- Closes the underside of a quadcopter's front arm and carries a folding leg. Datum: hinge axis and the arm's parting plane; X along the arm, Z up.
- The arm's rim is at Z -3.5, tapering from 13.5 to 12.4 mm wide, with a 23.4 mm round end at X 114.
- Arm bosses for 1.7 mm screws: X 25 and 86 on the middle; X 114, 8.8 to each side.
- Leg: root 6.4 mm wide, on a 2 mm pin at X 115, Z -9.
- A plunger, 8.6 x 6.4 x 4.5 mm, stands over the pin with its foot at Z -5.4 and rises 1.5 mm; one end has a gate mark up to 0.6 mm. Its spring pushes with 31 to 50 N.
- Lamp at X 62: a lens nose of 11.8 x 4.2 mm shows below; its board lies at Z -1.8, with a 1.4 mm screw at X 72.5.
- One leg may take the craft's whole weight, 5.7 N (550 g and a 30 g laser head).
- 120,000 a year.

Most of this part is a lid, and only the leg's end works hard. ABS is enough, moulded with one side pin for the leg's pin hole.

The tray is 2.6 mm deep with a 1.3 mm floor. Screw heads sink into it and bear on 1 mm of plastic.

Two lugs about 2.4 mm thick straddle the leg with some 0.15 mm of play a side. Their holes are 1.98 mm, so the 2 mm pin presses in and needs no clip.

The plunger must slide without tipping, so a walled guide runs from the underside up to Z -1.2, with about 0.15 mm of play at the plunger's foot. A 2.6 mm wide groove at each end keeps the gate mark from rubbing, whichever way round the plunger goes in.

The lamp's window is 12 x 4.4 mm. Beside it a boss rises to Z -1.8 and takes the board's screw, so board and lens are fitted before the cover goes on.

CAD program (CadQuery, mm):

```python
"""Front arm cover."""

import math
import cadquery as cq

PILOT = {1.4: 1.1, 1.7: 1.35, 2: 1.6}
CLEAR = {1.4: 1.6, 1.6: 1.8, 1.7: 1.9, 2: 2.2}
BOSS = {1.4: 3.2, 1.7: 3.8, 2: 4.4}
RECESS = {1.4: 3, 1.6: 3.5, 1.7: 3.6, 2: 4.3}
GATE_ROOM = 0.6
FRONT_L = 114
FRONT_W = (14.2, 13)
ARM_UNDER = -3.5
ARM_LEAN = 0.3
POD_D = 24
CHANNEL_FROM = 7.6
COVER_UNDER, COVER_T, COVER_SCREWS = -6.1, 1.3, (25, -28, 8.8)  # from the hinge, from the motor, and to each side of the motor
COVER_SEAT = ARM_UNDER - 1
LAMP_X = -52
LENS = (12, 4.4)
LAMP_Z = -1.8
LAMP_SCREW = 10.5
LEG_PIVOT = (1, -9)
LEG_W = 6.4
LEG_LUG = 2.4
LEG_PLAY = 0.15
PLUNGER = (8.6, 6.4, 4.5)
PLUNGER_PLAY = 0.2
GUIDE_TOP = -1.2
DOWEL_PRESS = 1.98
SIDES = (1, -1)


def both(spots):
    """The spots on the left, and their twins on the right."""
    return [(x, s * y) for x, y in spots for s in SIDES]


def box(x0, x1, y0, y1, r=0):
    (x0, x1), (y0, y1) = sorted((x0, x1)), sorted((y0, y1))
    return [(x1, y0, r), (x1, y1, r), (x0, y1, r), (x0, y0, r)]


def rect(length, width, r=0, x=0, y=0):
    return box(x - length / 2, x + length / 2, y - width / 2, y + width / 2, r)


def corners(points):
    """Each corner of an anticlockwise outline: its place, the ways in and out, its turn and its radius."""
    flat = [cq.Vector(x, y, 0) for x, y, _ in points]
    for k, here in enumerate(flat):
        into, out = (here - flat[k - 1]).normalized(), (flat[(k + 1) % len(flat)] - here).normalized()
        yield here, into, out, math.atan2(into.cross(out).z, into.dot(out)), points[k][2]


def inset(points, d):
    moved = []
    for here, into, out, turn, r in corners(points):
        p = here + cq.Vector(0, 0, 1).cross(into + out).normalized() * (d / math.cos(turn / 2))
        moved.append((p.x, p.y, r and max(r - math.copysign(1, turn) * d, 0.3)))
    return moved


def outline(points, z=0):
    """The closed wire of an outline with round corners."""
    ends = []
    for here, into, out, turn, r in corners(points):
        reach = r * math.tan(abs(turn) / 2)
        start, end = here - into * reach, here + out * reach
        ends.append(((start.x, start.y), (end.x, end.y), r))
    wire = cq.Workplane("XY", origin=(0, 0, z)).moveTo(*ends[-1][1])
    for start, end, r in ends:
        wire = wire.lineTo(*start)
        if r:
            wire = wire.tangentArcPoint(end, relative=False)
    return wire.close()


def loft(*outlines):
    return cq.Workplane(obj=cq.Solid.makeLoft([o.val() for o in outlines], True))


def pad(points, z0, z1, draft=1):
    """An outline raised from z0 to z1, narrowing by its draft."""
    return loft(outline(points, z0), outline(inset(points, abs(z1 - z0) * math.tan(math.radians(draft))), z1))


def posts(spots, z0, z1, d, draft=0.75):
    """Round posts rooted at z0, d across at their free end z1."""
    h = abs(z1 - z0)
    root = d / 2 + h * math.tan(math.radians(draft))
    way = (0, 0, math.copysign(1, z1 - z0))
    return cq.Workplane("XY").newObject([cq.Solid.makeCone(root, d / 2, h, (x, y, z0), way) for x, y in spots])


def holes(spots, z0, z1, d):
    return cq.Workplane("XY", origin=(0, 0, z0)).pushPoints(spots).circle(d / 2).extrude(z1 - z0)


def cover_screws(length):
    first, second, aside = COVER_SCREWS
    return [(first, 0), (length + second, 0), *both([(length, aside)])]


def strip(length, widths, start, less, r=0):
    """The plan of an arm's beam from start to the motor, less a margin on each side."""
    root, tip = widths[0] + (widths[1] - widths[0]) * start / length, widths[1]
    return [(length, less - tip / 2, r), (length, tip / 2 - less, r), (start, root / 2 - less, r), (start, less - root / 2, r)]


def arm_cover(length, widths, start):
    """A shallow tray under an arm, with its screw seats and the lamp's window and boss."""
    floor, lamp, edge = COVER_UNDER + COVER_T, length + LAMP_X, POD_D / 2 - ARM_LEAN
    plan = strip(length, widths, start, ARM_LEAN, 1.5)
    beam = loft(outline(plan, ARM_UNDER), outline(inset(plan, 0.2), COVER_UNDER + 1), outline(inset(plan, 1), COVER_UNDER))
    pod = (
        cq.Workplane("XZ", origin=(length, 0, 0))
        .polyline([(0, COVER_UNDER), (edge - 0.3, COVER_UNDER), (edge, ARM_UNDER), (0, ARM_UNDER)])
        .close()
        .revolve(360, (0, 0), (0, 1))
        .faces("<Z")
        .edges()
        .fillet(1.3)
    )
    return (
        beam.union(pod)
        .cut(pad(inset(plan, COVER_T + 0.1), ARM_UNDER, floor, 8))
        .cut(posts([(length, 0)], ARM_UNDER, floor, 2 * (edge - COVER_T - 0.3), 8))
        .union(posts(cover_screws(length), floor - 0.2, ARM_UNDER, RECESS[1.7] + 1.8))
        .union(posts([(lamp + LAMP_SCREW, 0)], floor, LAMP_Z, BOSS[1.4]))
        .cut(holes(cover_screws(length), COVER_UNDER, ARM_UNDER, CLEAR[1.7]))
        .cut(holes(cover_screws(length), COVER_UNDER, COVER_SEAT, RECESS[1.7] - 0.1))
        .cut(holes([(lamp + LAMP_SCREW, 0)], LAMP_Z, floor - 0.6, PILOT[1.4]))
        .cut(outline(rect(*LENS, 1.5, lamp), COVER_UNDER).extrude(COVER_T))
    )


def plunger_way():
    """A groove at each end clears the vestige of the plunger's gate."""
    long, wide = (size + PLUNGER_PLAY - 0.06 for size in PLUNGER[:2])
    way, groove = (
        pad(rect(*size, FRONT_L + LEG_PIVOT[0]), COVER_UNDER, GUIDE_TOP, -0.55)
        for size in ((long, wide, 0), (long + 2 * GATE_ROOM, 2.6, 0.4))
    )
    return way.union(groove)


x, z, inner = FRONT_L + LEG_PIVOT[0], LEG_PIVOT[1], LEG_W / 2 + LEG_PLAY - 0.03
lug_side = (
    cq.Workplane("XZ")
    .polyline([(x + 4, COVER_UNDER + 0.1), (x - 4, COVER_UNDER + 0.1), (x - 2.4, z - 2.7), (x + 2.4, z - 2.7)])
    .close()
    .extrude(10, both=True)
    .edges("|Y and <Z")
    .fillet(2.4)
)
cover = arm_cover(FRONT_L, FRONT_W, CHANNEL_FROM)
for s in SIDES:
    lug = pad(box(x - 5, x + 5, s * inner, s * (inner + LEG_LUG + 0.06)), COVER_UNDER + 0.1, z - 3, 0.6)
    cover = cover.union(lug.intersect(lug_side))

result = (
    cover.union(pad(rect(PLUNGER[0] + 2.4 + 2 * GATE_ROOM, PLUNGER[1] + 2.8, 1, x), COVER_UNDER + COVER_T, GUIDE_TOP))
    .cut(plunger_way())
    .cut(cq.Workplane("XZ").center(x, z).circle(DOWEL_PRESS / 2).extrude(10, both=True))
)
```
